The thumb base joins a prosthetic thumb's swinging root block to its tip. Z is the swing axis from the block's upper end, X points to the thumb, Y to the back of the hand.

- Root block: flat face at X 7.25; a 9.5 mm square tenon reaches X 13, centred on Y 1.3, Z −6.7.
- Palm: its upper cheek grows from 9.25 mm radius at Z 0.25 to 13.75 at Z 7.75; the lower one is 7.75 mm below Z −17.25. The thumb swings 105° to the front past both. Behind the axis they run straight back, and the palm between them reaches X 6.75.
- Tip: a 2 × 16 mm pin centred on (27.2, 1.4, 1.3), along (0.34, −0.71, −0.62). Its tongue is 6.4 mm thick, 6.9 over the collars, with an 8.55 mm heel and flanks recessed 1 mm. It bends 0 to 70°.

A 0.8 mm tendon comes from (0, 0, −9), at 140 N when the thumb is pried open. The tip's 1.5 mm elastic return cord is tied off here. The outside follows the wearer's scan; 100 a year.

Two skewed axes meet in a scanned shape that changes with each wearer, so I print it in PA12 powder and ream the pin's seats.

A pocket takes the tenon with 0.15 mm all round for adhesive, and the flat faces meet at X 7.25. The sides toward the palm are cut back to leave at least 0.5 mm round its cheeks through the swing.

The other end is a 7.2 mm fork. Its floor lies 8.6 mm below the pin and stops the thumb straight on the tongue's heel. Lugs 1.2 mm high run in the tongue's recesses and end the bend at 70°. Each cheek holds 4.4 mm of the pin. The tendon ends in the tip, so the pin bears its 140 N and the force that pries, 25 N at the pad, 40 mm out. Together they make at most 155 N, with the thumb nearly straight, about 9 MPa.

The tendon has a 2 mm channel whose mouth flares at 2.4 mm radius, since the cord bends there. The elastic ends in a 3.6 mm well in the face beside the root block, which can be reached with the thumb swung in.

CAD program (FreeCAD, mm):

```python
"""Thumb base, drawn in its place on the arm.

The origin is the middle of the forearm's elbow end, Z points to the fingers and Y to the back of the hand.
SWING is the brief's datum in this frame.
"""

import math

import FreeCAD as App
import Part
from FreeCAD import Vector


class Limb:
    def __init__(self, at, lean, rows):
        self.at, self.lean, self.rows = at, lean, rows
        rates = [[(v - u) / (b[0] - a[0]) for u, v in zip(a, b)] for a, b in zip(rows, rows[1:])]
        inner = [[2 * p * q / (p + q) if p * q > 0 else 0 for p, q in zip(a, b)] for a, b in zip(rates, rates[1:])]
        self.slopes = [rates[0], *inner, rates[-1]]


PIN_Y = -3.5  # plane of the finger pins; the little finger stands further forward
TRUNK = Limb((0, 0, 0), 0, (  # forearm and palm
    (0, -36, 37, -33, 36, 2.1), (14, -36, 37, -32.5, 36, 2.1), (43, -33.5, 34.5, -30, 34, 2.1),
    (75, -30, 31.5, -27, 30, 2.15), (106, -28, 28.5, -23.5, 25.5, 2.2), (136, -27.5, 27.5, -21.5, 22, 2.3),
    (148, -27.5, 27, -21, 21, 2.3), (159, -30.5, 30, -20, 20.5, 2.5), (171, -35, 35, -18, 20, 2.7),
    (183, -38.5, 39, -15.5, 19.5, 3), (195, -40.5, 41, -14, 19, 3.2), (208, -41.5, 41.5, -14.5, 18.5, 3.3),
    (220, -41, 41, -13, 16.5, 3.3), (229, -39, 40, -10, 13.5, 3.3), (238, -37, 38, -7.5, 8, 3.3),
    (246, -36, 36, -5.5, 3.5, 3.3), (253, -36, 36, -4.5, 1.5, 3.3)))
HEEL = Limb((-22, 0, 178), -16, (  # the pad along the little finger's side
    (-28, -2, 6, -12, 0, 2), (-14, -9, 11, -18.5, 6, 2.2), (0, -11, 12, -18.5, 8, 2.2), (16, -10, 10, -15, 8, 2.2), (34, -4, 6, -8, 4, 2)))
THUMB = Limb((64, -10, 196.5), 45, (  # from the ball of the thumb to its pad
    (-68, -18, -4, -1, 12, 2), (-57, -24, 3, -7, 18, 2.1), (-46, -27, 7, -10, 22, 2.2), (-36, -28, 8.5, -10.5, 23.5, 2.3),
    (-26, -24, 9, -9.5, 20.5, 2.4), (-16, -18, 10, -9, 14.5, 2.3), (-6, -10.5, 9, -9, 10, 2.1), (4, -9.5, 8.5, -9, 9, 2),
    (11, -9.5, 9, -9, 9, 2), (23, -11.5, 9, -10.5, 8.5, 2), (32, -10.5, 8.5, -10, 7.5, 2), (47, -7, 9, -8, 7, 2)))
BALL = Limb((37, -12, 171), 52, (  # the pad under the thumb's root
    (-20, -1, 3, -2, 2, 2), (-8, -5, 5, -6.5, 6, 2.4), (4, -5, 5.5, -6.5, 6, 2.6), (14, -4, 5, -5, 5, 2.4), (24, -1, 2, -2, 2, 2)))
THUMB_WEB = Limb((37, -4, 196), 0, (  # the slope from the thumb up to the index
    (-8, -2, 8, -4, 4, 2), (-2, -4, 12, -6, 6, 2), (2, -4, 10, -5.5, 6, 2), (6, -4, 6, -5, 6, 2), (12, -3, 3, -3, 5, 2), (18, -2, 0, -1, 3, 2)))
FINGERS = {  # each stands on its knuckle pin; the last row is its tip
    "Index": Limb((33.5, PIN_Y, 241.5), 0, (
        (-24, -7, 5, -5, 12, 2.2), (-10, -9, 8, -7, 14, 2.3), (0, -9, 8, -7, 12, 2.3), (10, -8, 8, -6.5, 10.5, 2.3), (26, -8, 8.5, -6, 10, 2.3),
        (38, -7.5, 8, -5.5, 9, 2.3), (48, -7.5, 8, -5, 8.5, 2.3), (59, -7, 8, -5.5, 7.5, 2.2), (70, -7, 7.5, -5, 6.5, 2.1))),
    "Middle": Limb((10, PIN_Y, 239.5), 0, (
        (-22, -7, 7, -6, 14, 2.2), (-8, -9, 9, -8, 15, 2.3), (0, -9, 8.5, -8, 13.5, 2.3), (11, -8.5, 7.5, -7.5, 11, 2.3), (23, -8, 8.5, -7.5, 10.5, 2.3),
        (34, -7, 10, -7, 10.5, 2.3), (46, -6.5, 11, -6.5, 9.5, 2.3), (62, -5.5, 11, -6, 9, 2.3), (76, -5.5, 11, -6, 7.5, 2.2), (88, -4.5, 10, -5, 6.5, 2.1))),
    "Ring": Limb((-11.5, PIN_Y, 240.5), 0, (
        (-22, -7, 7, -6, 14, 2.2), (-8, -8, 9, -7, 14, 2.3), (0, -7.5, 8.5, -7, 12.5, 2.3), (9, -7.5, 7.5, -7, 10.5, 2.3), (22, -9.5, 7.5, -6.5, 10, 2.3),
        (32, -10, 6, -6, 9.5, 2.3), (43, -10.5, 4.5, -5.5, 8.5, 2.3), (56, -11, 3.5, -5, 8.5, 2.3), (67, -11.5, 2, -5.5, 7, 2.2), (77.5, -11, 1, -4.5, 6, 2.1))),
    "Little": Limb((-34, PIN_Y - 2, 233), 0, (
        (-22, -4, 7, -2, 12, 2.2), (-10, -7.5, 8, -4.5, 14, 2.3), (0, -8, 7.5, -5, 11.5, 2.3), (8, -8, 7, -5.5, 9.5, 2.3), (17, -8.5, 6.5, -5, 9, 2.3),
        (27, -8, 5.5, -5, 8, 2.3), (35, -8, 5, -5, 7.5, 2.3), (44, -9, 4.5, -5, 6.5, 2.2), (54.5, -9, 5, -4.5, 6, 2.1))),
}
BLENDS = [(HEEL, 8), (THUMB, 10), (BALL, 3), (THUMB_WEB, 4), *((finger, 5) for finger in FINGERS.values())]  # how widely each flows into the trunk
TONGUE, CHEEK, RANGE, PIN_LONG, HUB, CROWN = 8, 11, 70, 16, 6.8, 3.8  # the thumb's hinge
THUMB_ROLL, THUMB_PIN_OFFSET = -45, 1.5
FORK = 7.2
JOINT_GAP, FLOOR_GAP, HEEL_GAP = 0.5, 0.6, 0.05
MITRE, BEVEL = 44, 30  # degrees: faces that close in a fist, and the cheek's back
CHEEK_ROUND = 1.5  # the cheeks' inner edges, which also lead the tongue in
PIN = 2
PIN_SEAT = 1.96
STOP_X, STOP_R, STOP_Y, STOP_Z = 2.4, 3.1, 5.5, -1  # a lug on each cheek runs in a recess of the tongue and ends the bend
LEAD_IN = 0.3
CORD = 1.5
BRIDGE_R = 2.4
TRUMPET = 65  # degrees through which a channel's mouth is rounded
CHANNEL = 2
KNOT_WELL = 3.6
SWING = App.Placement(Vector(37.5, -12.5, 188.5), App.Rotation(Vector(0, 1, 0), -16))
BLOCK_LONG, BLOCK_HALF = 17, 7  # the root block, along the axis and to each side of it
TENON, TENON_AT = (9.5, 9.5, 6), (1.3, -6.7)  # bonded into the thumb's base
SHOULDER = [(9.5, 0), (14, 7.5), (14, 22)]  # radius and height of the palm's upper cheek
LOWER_CHEEK = 8  # its radius
THUMB_TENDON_Z = -9
FIT = 0.2  # play on each side where a print takes another piece


def size(limb, s):
    """A limb's row at s, on curves that pass through the given rows and never overshoot them."""
    rows, rate = limb.rows, limb.slopes
    k = min(max(sum(row[0] <= s for row in rows) - 1, 0), len(rows) - 2)
    h = rows[k + 1][0] - rows[k][0]
    t = min(max((s - rows[k][0]) / h, 0), 1)
    return [(1 + 2 * t) * (1 - t) ** 2 * a + t * (1 - t) ** 2 * h * p + t * t * (3 - 2 * t) * b + t * t * (t - 1) * h * q
            for a, b, p, q in zip(rows[k], rows[k + 1], rate[k], rate[k + 1])][1:]


def ring(points):
    curve = Part.BSplineCurve()
    curve.interpolate(Points=[Vector(*p) for p in points], PeriodicFlag=True, Parameters=[float(k) for k in range(len(points) + 1)])
    return Part.Wire([curve.toShape()])


def steps(start, end, pitch):
    count = max(round(abs(end - start) / pitch), 1)
    return [start + (end - start) * k / count for k in range(count + 1)]


def outside(limb, x, y, z):
    """How far a point lies outside a limb."""
    sin, cos = math.sin(math.radians(limb.lean)), math.cos(math.radians(limb.lean))
    x, y, z = x - limb.at[0], y - limb.at[1], z - limb.at[2]
    across, along = x * cos - z * sin, x * sin + z * cos
    x0, x1, y0, y1, n = size(limb, along)
    a, b = (x1 - x0) / 2, (y1 - y0) / 2
    u, v = abs(across - x0 - a) / a + 1e-6, abs(y - y0 - b) / b + 1e-6
    rho = (u ** n + v ** n) ** (1 / n)
    past = max(limb.rows[0][0] - along, along - limb.rows[-1][0], 0)
    return (rho - 1) / math.hypot((u / rho) ** (n - 1) / a, (v / rho) ** (n - 1) / b) + past * past / 4


def on_skin(start, way):
    """Where a line from inside meets the skin: the trunk with the other limbs blended in."""

    def gap(t):
        p = [a + t * b for a, b in zip(start, way)]
        d = outside(TRUNK, *p)
        for limb, blend in BLENDS:
            e = outside(limb, *p)
            d = min(d, e) - max(1 - abs(d - e) / blend, 0) ** 3 * blend / 6
        return d

    t, step = 0, 3
    while gap(t + step) < 0:
        t += step
    while step > 0.004:
        step /= 2
        t += step * (gap(t + step) < 0)
    return tuple(a + t * b for a, b in zip(start, way))


def thumb_root_skin():
    """The skin from the root block to the thumb's hinge, lofted along X."""
    rings = []
    for x in steps(43.5, 82, 2.4):
        centre = (x, THUMB.at[1], THUMB.at[2] + (x - THUMB.at[0]) * 0.8 + 2)
        rings.append(ring([on_skin(centre, (0, math.cos(math.tau * k / 24), math.sin(math.tau * k / 24))) for k in range(24)]))
    return Part.makeLoft(rings, True, False, False, 8)


FAR = 110


def placed(place, shape):
    return shape.transformed(place.toMatrix())


def at(place, *point):
    return place.multVec(Vector(*point))


def way(place, *direction):
    return place.Rotation.multVec(Vector(*direction))


def polar(r, degrees):
    return r * math.sin(math.radians(degrees)), r * math.cos(math.radians(degrees))


def block(x0, x1, y0, y1, z0, z1):
    return Part.makeBox(x1 - x0, y1 - y0, z1 - z0, Vector(x0, y0, z0))


def rod(d, start, end, past=0.0):
    along = (end - start).normalize()
    return Part.makeCylinder(d / 2, (end - start).Length + 2 * past, start - along * past, along)


def both_sides(shape):
    return [shape, shape.mirror(Vector(0, 0, 0), Vector(1, 0, 0))]


# In the joint's frame: X is the pin, Y the back, Z the way to the tip.
THUMB_JOINT = (App.Placement(Vector(*THUMB.at), App.Rotation(Vector(0, 1, 0), THUMB.lean))
               * App.Placement(Vector(0, 0, 0), App.Rotation(Vector(0, 0, 1), THUMB_ROLL))
               * App.Placement(Vector(0, -THUMB_PIN_OFFSET, 0), App.Rotation()))


def cheek_side(radius, mitre, x):
    """Seen along the pin: all that lies on one side of the seam round the cheeks."""
    far, start, end = polar(25, -mitre), polar(radius, -mitre), polar(radius, BEVEL)
    arc = Part.Arc(Vector(x, *start), Vector(x, 0, radius), Vector(x, *end)).toShape()
    outline = [end, (radius / math.sin(math.radians(BEVEL)), 0), (30, 0), (30, FAR), (-30, FAR), (-30, far[1]), far, start]
    lines = Part.makePolygon([Vector(x, y, z) for y, z in outline])
    return Part.Face(Part.Wire([arc, *lines.Edges]))


def stop_lugs():
    """The lugs on both sides of the tongue, clear of the collars."""
    outline = [(0, 0), (STOP_Y, -STOP_Y / math.tan(math.radians(RANGE / 2))), (STOP_Y, STOP_Z), (0, 0)]
    long = FORK / 2 - STOP_X + FIT
    lug = Part.Face(Part.makePolygon([Vector(STOP_X, y, z) for y, z in outline])).extrude(Vector(long, 0, 0))
    lug = lug.cut(Part.makeCylinder(STOP_R, long + 2, Vector(STOP_X - 1, 0, 0), Vector(1, 0, 0)))
    return both_sides(lug)


def cheek_rounds():
    """What the rounding takes off the inner edges of both cheeks."""
    x, r = FORK / 2 + CHEEK_ROUND - HEEL_GAP, CHEEK - CHEEK_ROUND + HEEL_GAP
    wide, middle = CHEEK_ROUND + FIT, CHEEK_ROUND * math.sqrt(0.5)
    start, end = Vector(x - CHEEK_ROUND, -r, 0), Vector(x, -r - CHEEK_ROUND, 0)
    arc = Part.Arc(start, Vector(x - middle, -r - middle, 0), end).toShape()
    lines = Part.makePolygon([end, Vector(x, -r - wide, 0), Vector(x - wide, -r - wide, 0), Vector(x - wide, -r, 0), start])
    face = Part.Face(Part.Wire([arc, *lines.Edges]))
    return both_sides(face.revolve(Vector(0, 0, 0), Vector(-1, 0, 0), 90 + BEVEL))


def fork_cut(x0=-30, x1=30):
    """What the inner segment loses at a hinge: all beyond its cheeks, the fork between its stop lugs, and the pin's seat."""
    cut = cheek_side(CHEEK, MITRE + 1.5 + RANGE, x0).extrude(Vector(x1 - x0, 0, 0))
    cut = cut.fuse(block(-FORK / 2, FORK / 2, -20, 25, -TONGUE - FLOOR_GAP, CHEEK + 1))
    for piece in cheek_rounds():
        cut = cut.fuse(piece)
    for lug in stop_lugs():
        cut = cut.cut(lug)
    cut = cut.fuse(rod(PIN_SEAT, Vector(-PIN_LONG / 2, 0, 0), Vector(PIN_LONG / 2, 0, 0)))
    for s in (-1, 1):
        cut = cut.fuse(rod(PIN + 2 * LEAD_IN, Vector(s * PIN_LONG / 2, 0, 0), Vector(s * (PIN_LONG / 2 + 3), 0, 0)))
    return cut.removeSplitter()


def channel(start, end):
    """A tendon's channel, with a trumpet mouth at its end."""
    r, long = CHANNEL / 2, (end - start).Length
    deep, across = polar(BRIDGE_R, TRUMPET)
    rim = r + BRIDGE_R - across
    rise, run = polar(BRIDGE_R, TRUMPET / 2)
    outline = [(rim, 0), (rim, 1), (0, 1), (0, -long), (r, -long), (r, -deep)]
    lines = Part.makePolygon([Vector(-x, 0, z) for x, z in outline])
    arc = Part.Arc(Vector(-r, 0, -deep), Vector(-(r + BRIDGE_R - run), 0, rise - deep), Vector(-rim, 0, 0)).toShape()
    bore = Part.Face(Part.Wire([*lines.Edges, arc])).revolve(Vector(0, 0, 0), Vector(0, 0, 1), 360)
    return placed(App.Placement(end, App.Rotation(Vector(0, 0, 1), end - start)), bore)


def mouths():
    """Where the tendon and the return cord come out of the floor of the thumb's fork."""
    return [at(THUMB_JOINT, 0, y, -TONGUE - FLOOR_GAP) for y in (-HUB / 4, CROWN + CORD / 2)]


def thumb_cheeks(gap):
    """What the palm keeps round the swing axis: round in front, and square behind, where it stays clear of the open thumb."""
    outline = [(LOWER_CHEEK + gap, -40), (LOWER_CHEEK + gap, gap - BLOCK_LONG), (BLOCK_HALF + gap, gap - BLOCK_LONG), (BLOCK_HALF + gap, -gap)]
    outline += [(r + gap, z - gap) for r, z in SHOULDER]
    top = outline[-1][1]
    side = Part.Face(Part.makePolygon([Vector(x, 0, z) for x, z in [(0, -40), *outline, (0, top), (0, -40)]]))
    front = side.revolve(Vector(0, 0, 0), Vector(0, 0, -1), 90)
    back = side.extrude(Vector(0, 40, 0))
    cheeks = front.fuse(back).fuse(block(-20, 0, -30, 40, -40, top)).removeSplitter()
    return placed(SWING, cheeks)


THUMB_KNOT = at(SWING, BLOCK_HALF + 3, 10, -9)  # of the thumb's return cord


def thumb_tenon(gap):
    wide, high = TENON[0] + 2 * gap, TENON[1] + 2 * gap
    tenon = Part.makeBox(TENON[2] + 1 + 2 * gap, wide, high, Vector(BLOCK_HALF - 1, TENON_AT[0] - wide / 2, TENON_AT[1] - high / 2))
    tenon = tenon.makeFillet(1.5, [e for e in tenon.Edges if e.BoundBox.XLength > 1])
    tenon = tenon.makeChamfer(0.6, [e for e in tenon.Edges if e.CenterOfMass.x > BLOCK_HALF + TENON[2]])
    return placed(SWING, tenon)


def thumb_channel():
    return channel(at(SWING, 0, 0, THUMB_TENDON_Z), mouths()[0])


base = thumb_root_skin()
for tool in (
    thumb_cheeks(JOINT_GAP / 2),
    placed(SWING, block(-FAR, BLOCK_HALF + JOINT_GAP / 2, -FAR, 0, -BLOCK_LONG - 1, -JOINT_GAP / 2)),
    placed(THUMB_JOINT, fork_cut()),
    thumb_tenon(0.15),
    thumb_channel(),
    rod(CHANNEL, THUMB_KNOT, mouths()[1], 0.6),
    rod(KNOT_WELL, THUMB_KNOT, THUMB_KNOT - way(SWING, 3, 0, 0), 0.8),
):
    base = base.cut(tool)

result = base.removeSplitter()
Part.show(result)
```
